A ball carriage leaves us in a box, greased and ready to fit. Until it is on its steel rail, something has to keep its balls in their tracks and let the fitter push the carriage straight across. That is this part, and it is thrown away or kept for service, so it has to be cheap. We ship 50,000 a year.

The carriage weighs 1.2 kg and is 99.4 long over its end plates. Its channel is 26.8 wide with the roof 24.5 above the rail's foot. Its underside is 6 above the foot, and rubber side seals along it come in to 12.85 from the centre, at heights 6.1 to 7.1. Balls of 5.5 mm run at 13 from the centre, at heights 11 and 19, and touch the rail at 45 degrees from inside. Plastic bars between the rows come in to 9.4 from the centre. Rubber lips at both ends follow the steel rail's section, 0.2 inside it.

The steel rail has a foot 28 wide, and both will stand on the same bed, end to end.

It bears only the carriage's weight, so cheap PP is enough, injection moulded with a slide for each flank.

The foot is 28 wide like the steel rail's, and the ball tracks are at the same height, so the two line up when butted together. The tracks lie 0.1 back from the steel ones, which lets the balls pass easily. Elsewhere the flanks keep clear: the waist is 8.3 from the centre, 1.1 off the plastic bars. The foot is wider than the channel, so it ends at 5.5, 0.5 below the carriage, and beside the side seals the flanks draw in to less than 12 from the centre.

At 158 long it sticks out 29 mm at each end of the carriage, enough to hold and to butt against the rail. The rubber lips press 0.1 on the tracks, and their friction keeps it in place.

A solid bar would sink and cool slowly. I hollow it from below and put a trough in the top, with a 2 mm web between them. The ends are closed and lean in by 1 degree for draft.

The part in CadQuery (millimetres):

```python
"""Dummy rail. Keeps the balls in place until the steel rail pushes it out. A web parts the trough from the hollow under it."""

import math
import cadquery as cq

WIDTH = 90
RAIL_W = 28
BALL_D = 5.5
ROW_Y, ROW_MID, ROW_PITCH, CONTACT = 13, 15, 8, 45
ROWS = (ROW_MID - ROW_PITCH / 2, ROW_MID + ROW_PITCH / 2)
GROOVE_R = 0.52 * BALL_D
DRAFT = 1
WALL = 2
PLAY = 0.2
DUMMY_L, DUMMY_H, DUMMY_WAIST, DUMMY_HEAD, DUMMY_RIDGE, DUMMY_FOOT = 158, 22, 8.3, 10.6, 12.2, 5.5
TROUGH_L, TROUGH_Z, TROUGH_R = 153, 17.5, 0.5
DUMMY_HALF = [(RAIL_W / 2, 0), (RAIL_W / 2, DUMMY_FOOT), (DUMMY_RIDGE - 0.6, 6.2), (DUMMY_RIDGE - 0.6, 7), (DUMMY_RIDGE, 7.6),
              (DUMMY_RIDGE, 8.6), (DUMMY_WAIST, 11.6), (DUMMY_WAIST, 18.4), (DUMMY_HEAD, 20.4), (DUMMY_HEAD, DUMMY_H - 0.5),
              (DUMMY_HEAD - 0.5, DUMMY_H)]
TROUGH_HALF = [(6.5, TROUGH_Z), (6.6, 20.6), (9.2, DUMMY_H)]
HOLLOW_HALF = [(12, 0), (11.9, 3.8), (9.7, 4.8), (9.6, 7.2), (6.4, 10.5), (6.3, TROUGH_Z - WALL)]


def both_sides(half):
    return half + [(-y, z) for y, z in reversed(half)]


def groove_centres(way):
    """Centres of four grooves that touch the balls at the contact angle: way is 1 in the body, -1 in the rail."""
    off, a = way * (GROOVE_R - BALL_D / 2), math.radians(CONTACT)
    return [(side * (ROW_Y - off * math.cos(a)), z + up * off * math.sin(a)) for side in (1, -1) for z, up in zip(ROWS, (-1, 1))]


def drafted_ends(length, z=0, lean=DRAFT):
    """A block from height z up, whose end faces lean in."""
    return cq.Workplane("XY").workplane(offset=z).rect(length, WIDTH).extrude(DUMMY_H, taper=lean)


def bar(half):
    return cq.Workplane("YZ").polyline(both_sides(half)).close().extrude(DUMMY_L / 2, both=True)


grooves = cq.Workplane("YZ").pushPoints(groove_centres(-1)).circle(GROOVE_R + PLAY / 2).extrude(DUMMY_L / 2, both=True)
rail = bar(DUMMY_HALF).cut(grooves).intersect(drafted_ends(DUMMY_L))

for half, ends in ((TROUGH_HALF, drafted_ends(TROUGH_L, TROUGH_Z, -DRAFT)), (HOLLOW_HALF, drafted_ends(DUMMY_L - 2 * WALL))):
    room = (
        bar(half)
        .edges("|X")
        .filter(lambda e: PLAY < e.Center().z < DUMMY_H - PLAY)
        .fillet(TROUGH_R)
        .intersect(ends)
    )
    rail = rail.cut(room)

result = rail
```
